This is the hard inside of a two-material handgrip for tile nippers, pressed onto a forged steel tang and partly covered by a soft skin moulded over it. Measured from the tool's pivot, the tang runs to x 172 along an arc of 441 mm radius centred at x 130, y -420, and tapers from 9.4 mm wide and 7.8 mm thick at x 60 to 4.4 × 6.1 mm at its end, with forging scatter on its flats. The grip may reach x 180 and be 16 mm thick along the handle, a retaining band bears on its back from x 149 to 158.5, a finger guard of skin near x 62 needs support, and a wet hand squeezes with up to 500 N at x 140; 60,000 are needed a year.

The core must hold the tang without turning or creeping, so it is the stiff half of the grip: injection-moulded polypropylene.

Its bore follows the tang's arc and taper, so the curved moulding pin draws out and the grip slides on the same way. The bore is 0.1 mm tight across the tang's edges but clears each flat by 0.15 mm. There a single crush rib bites 0.25 mm and takes up the forging scatter, where a full tight fit would jam or split. The bore's blind end lies 1.15 mm beyond the tang's end. If it followed the tang's outline as tightly as the edges do, it would stand 0.05 mm short, and a tang forged 1 mm long would hold the grip off by as much and take about half the tightness from its edges. With the room, such a tang still goes home with 0.15 mm to spare.

Two windows, 2.5 mm wide at x 110 and 164, let the mould steady the long pin; the skin later fills them and is keyed. A rib reaches up to y 32 inside the finger guard to stiffen it.

The back and the butt stay bare and hard, ending at a step for the skin. Six notches, 0.7 mm deep at 10.7 mm pitch, cross the back for hold. The butt flares behind the band's seat so that the band cannot creep off.

CAD program (CadQuery, mm):

```python
"""Grip core."""

import math
import cadquery as cq

CROTCH = (11.5, 1.2, 9)
TANG = [(111.5, 20.9, 390), (172, 17.3, 1.8), (172.4, 21.7, 1.8), (111.5, 27, 470), (54, 19.5, 60)]
BACK = [(12, 16, 60), (-8.5, 11.5, 13)]
DRAFT = 7
EDGE_R = 1.2
LAP_T = 6
SHANK = [(14, LAP_T, 100), (54, 4.2, 20), (64, 3.7, 20), (180, 3, 0)]  # x, half thickness, radius
GUARD = [((78.5, 10.7), (63, 34.8), 8.5, 2)]  # its ridge runs back across the grip
NECK = [((80, 11), (65, 31.3), 7.7, 2), ((81.5, 11.2), (68, 28.6), 7.4, 2), ((83.5, 11.5), (73, 27), 7.3, 2), ((86, 11.9), (80, 27), 7.3, 2)]
HANDLE = [(90, 12.6, 28, 7.4), (99, 13.8, 29, 7.5), (109, 14.5, 29.5, 7.5), (119, 14, 28.8, 7.5), (129, 12.8, 27.3, 7.4), (139, 11.6, 26, 7.3)]  # x, inner y, outer y, half thickness
HOLLOW = [(149, 11.4, 25.4, 7.2), (158.5, 12.3, 26.3, 7.2)]  # where the band lies
BUTT = [((164, 13.2), (164, 27.4), 7.2, 2), ((168, 14), (168, 28), 7.1, 2), ((171.5, 15), (171, 27.5), 6.6, 2), ((174, 15.8), (173.3, 26), 5.4, 2), ((175.4, 16.5), (175, 24), 3.7, 2), ((176.3, 17.8), (176.3, 21), 1.4, 2)]
MOULD_DRAFT = 2
NOTCHES, NOTCH_X, NOTCH_PITCH, NOTCH_DEPTH, NOTCH_R, NOTCH_WRAP = 6, 108, 10.7, 0.7, 2.3, 55  # the fifth lies under the band
PAD = [(80, 30, 0), (86, 19, 9), (111, 22, 150), (145, 17.5, 100), (167.5, 20, 4.5), (171, 11, 0), (180, 11, 0), (180, 33, 0), (80, 33, 0)]  # the hard core stands bare here; the soft skin ends at its step
GRIP_TIGHT, FLAT_PLAY = 0.1, 0.15  # the bore is tight on the tang's edges and clears each of its flats
END_REACH = 1.2  # the pin runs on past the tang's end, so that a tang forged long doesn't bottom
RIB, RIB_BITE = [(65, 16.4), (120, 21.2), (174, 19.2)], 0.25  # a crush rib along each flat takes up the forging's scatter
SLEEVE = [(61, 9.4, 23.2, 6.2), (69, 10.3, 24.3, 6.2), (79, 12.2, 25.4, 6), (90, 13.8, 26.6, 6), (99, 15, 27.6, 6.1), (109, 15.7, 28.1, 6.1), (119, 15.6, 27.4, 6.1),
          (129, 14.7, 25.9, 6), (139, 13.8, 24.6, 5.9), (149, 13.6, 24.1, 5.8), (158.5, 14.1, 24.8, 5.8), (172.5, 16.4, 24.4, 4.6)]  # the core under the skin
SLEEVE_FULLNESS = 2.3
STEADIES, STEADY_W = [(110, 19.2), (164, 18.9)], 2.5  # windows where the mould steadies its core pin; the skin keys into them
TONGUE = [(66, 20, 3, 4.5), (63.8, 26, 2, 4.5), (62.4, 32, 0.9, 2.5)]  # x, y, half length, half thickness: the core's rib in the guard


def rounded(corners):
    """A closed wire through corners (x, y, radius)."""
    wire = cq.Wire.makePolygon([cq.Vector(x, y, 0) for x, y, _ in corners], close=True)
    for x, y, radius in corners:
        if radius:
            corner = min(wire.Vertices(), key=lambda v: math.hypot(v.X - x, v.Y - y))
            wire = wire.fillet2D(radius, [corner])
    return wire


def above(profile):
    """All that lies over a side profile of (x, z, radius)."""
    side = rounded([*profile, (profile[-1][0], 15, 0), (profile[0][0], 15, 0)])
    return cq.Workplane(obj=side).toPending().extrude(-40).rotate((0, 0, 0), (1, 0, 0), 90)


def section(inner, outer, half, fullness):
    """An upright oval between two points of the grip's outline."""
    middle = (cq.Vector(*inner) + cq.Vector(*outer)) * 0.5
    across = (cq.Vector(*outer) - cq.Vector(*inner)) * 0.5
    points = []
    for k in range(16):
        angle = math.radians(22.5 * k)
        u, v = -math.cos(angle), -math.sin(angle)
        size = (abs(u) ** fullness + abs(v) ** fullness) ** (1 / fullness)
        points.append(middle + (across * u + cq.Vector(0, 0, half * v)) * (1 / size))
    spline = cq.Edge.makeSpline(points, periodic=True, parameters=[float(k) for k in range(17)])
    return cq.Wire.assembleEdges([spline])


def square(rows, fullness=2):
    """Rows of (x, inner y, outer y, half thickness) as sections square to x."""
    return [((x, inner), (x, outer), half, fullness) for x, inner, outer, half in rows]


def lofted(rows):
    return cq.Workplane(obj=cq.Solid.makeLoft([section(*row) for row in rows]))


def notch(radius):
    """A round-ended groove on the back of a grip of that radius, which lies along x."""
    reach = radius + NOTCH_R - NOTCH_DEPTH
    groove = (
        cq.Workplane("XY")
        .moveTo(0, reach)
        .circle(NOTCH_R)
        .revolve(2 * NOTCH_WRAP, (0, 0, 0), (1, 0, 0))
        .rotate((0, 0, 0), (1, 0, 0), -NOTCH_WRAP)
    )
    ball = cq.Workplane("XY").sphere(NOTCH_R).translate((0, reach, 0))
    for side in (-1, 1):
        groove = groove.union(ball.rotate((0, 0, 0), (1, 0, 0), side * NOTCH_WRAP))
    return groove


def height_at(curve, x):
    """The y of a curve that runs along x."""
    low, high = 0.0, 1.0
    for _ in range(40):
        middle = (low + high) / 2
        if curve.positionAt(middle).x < x:
            low = middle
        else:
            high = middle
    return curve.positionAt(low).y


def grip_body():
    """The grip from its guard to its butt."""
    back = cq.Edge.makeSpline([cq.Vector(*row[1]) for row in square(HANDLE + HOLLOW) + BUTT[:1]])
    radius = HANDLE[-1][-1]
    body = lofted(GUARD + NECK + square(HANDLE + HOLLOW) + BUTT)
    groove = notch(radius)
    for k in range(NOTCHES):
        x = NOTCH_X + k * NOTCH_PITCH
        body = body.cut(groove.translate((x, height_at(back, x) - radius, 0)))
    return body


def core_body():
    lean = math.tan(math.radians(MOULD_DRAFT))
    pad = cq.Solid.extrudeLinear(rounded(PAD), [], cq.Vector(lean, lean, 1) * 10)
    core = (
        cq.Workplane(obj=pad)
        .mirror("XY", union=True)
        .intersect(grip_body())
        .union(lofted(square(SLEEVE, SLEEVE_FULLNESS)))
        .union(lofted([((x - reach, y), (x + reach, y), half, 2) for x, y, reach, half in TONGUE]))
    )
    for x, y in STEADIES:
        left, right = x - STEADY_W / 2, x + STEADY_W / 2
        window = rounded([(left, y - 8, 0.4), (right, y - 8, 0.4), (right, y, 0.4), (left, y, 0.4)])
        core = core.cut(
            cq.Workplane(obj=window).toPending().extrude(10, taper=-MOULD_DRAFT).mirror("XY", union=True)
        )
    return core


def core_pin():
    """Forms the grip's bore; its two flutes form the crush ribs."""
    # The tang's outline, with its end moved out along both edges
    inner, low, high, outer = TANG[:4]
    end = [
        (x + END_REACH, y + END_REACH * (y - y0) / (x - x0), radius)
        for (x0, y0, _), (x, y, radius) in ((inner, low), (outer, high))
    ]
    outline = rounded([(*CROTCH[:2], 3), inner, *end, *TANG[3:], (*BACK[0][:2], 3)]).offset2D(-GRIP_TIGHT / 2)[0]
    (x0, z0, _), (x1, z1, _) = SHANK[-2:]

    # Stands on the parting plane, and leans in all round
    pin = (
        cq.Workplane(obj=outline)
        .toPending()
        .extrude(6, taper=DRAFT)
        .cut(above([(0, LAP_T, 0), *SHANK]).translate((0, 0, FLAT_PLAY)))
    )

    # Rounds the edges between the top of this half of the pin and its flanks
    pin = (
        pin.faces()
        .filter(lambda f: f.BoundingBox().zmin < 1)
        .edges()
        .filter(lambda e: e.BoundingBox().zmin > 1)
        .fillet(EDGE_R)
    )

    rib = cq.Edge.makeThreePointArc(
        *[cq.Vector(x, y, z0 + (z1 - z0) * (x - x0) / (x1 - x0) - RIB_BITE) for x, y in RIB]
    )
    along = rib.tangentAt(0)
    flute = (
        cq.Workplane(cq.Plane(rib.positionAt(0), cq.Vector(0, 0, 1).cross(along), along))
        .polyline([(0, 0), (1, 1), (-1, 1)])
        .close()
        .sweep(rib)
    )
    return pin.cut(flute).mirror("XY", union=True)


result = core_body().cut(core_pin())
```
